Around the side walls of a chiller's tank, insulation has to limit heat gain when the bath is at −20 °C in a 25 °C room and only 100 W of cooling is available, and it must also bear a 100 °C bath. The tank measures 230 × 172 mm outside with 26 mm corner radii, and already hangs by its rim in a deck when the insulation is fitted. Measured up from the underside of the tank's floor, the deck lies at 114.5 mm, but screw ends come down to 112 mm at (±126, ±45), (0, ±97) and (±75, ±97) from the tank's middle; the deck's side flanges stand 135 mm from the middle, and the yearly need is 1,500 sets.

The tank's walls are upright and its corners well rounded, so a flat strip can be wrapped round it and no moulded sleeve is needed. I cut it from 10 mm closed-cell EPDM foam, which bears the hot bath and does not soak up condensation.

The strip is about 790 mm long at mid-thickness. Its ends meet with a 0.5 mm gap in the middle of the long front wall, where the foam lies flat and bending does not pull the joint open.

At 112 mm high it reaches just to the screw ends, so it covers as much wall as it can without being dented.

With a conductivity of about 0.04 W/mK, the walls let in 0.04 × 0.085 m² × 45 K / 0.010 m = 15 W at −20 °C. That is bearable beside 100 W of cooling. The outside is 250 mm wide, 10 mm clear of the flange on each side.

CAD program (CadQuery, mm):

```python
"""Foam jacket."""

import cadquery as cq

SKIN = 1
TANK = (228, 170)
TANK_R = 25
FOAM_T = 10
JACKET_H = 112


def tank_block(grow):
    return (
        cq.Workplane("XY")
        .rect(TANK[0] + 2 * grow, TANK[1] + 2 * grow)
        .extrude(JACKET_H)
        .edges("|Z")
        .fillet(TANK_R + grow)
    )


slit = cq.Workplane("XY").box(0.5, TANK[1], JACKET_H, centered=(True, False, False))

jacket = tank_block(SKIN + FOAM_T).cut(tank_block(SKIN)).cut(slit)

result = jacket
```
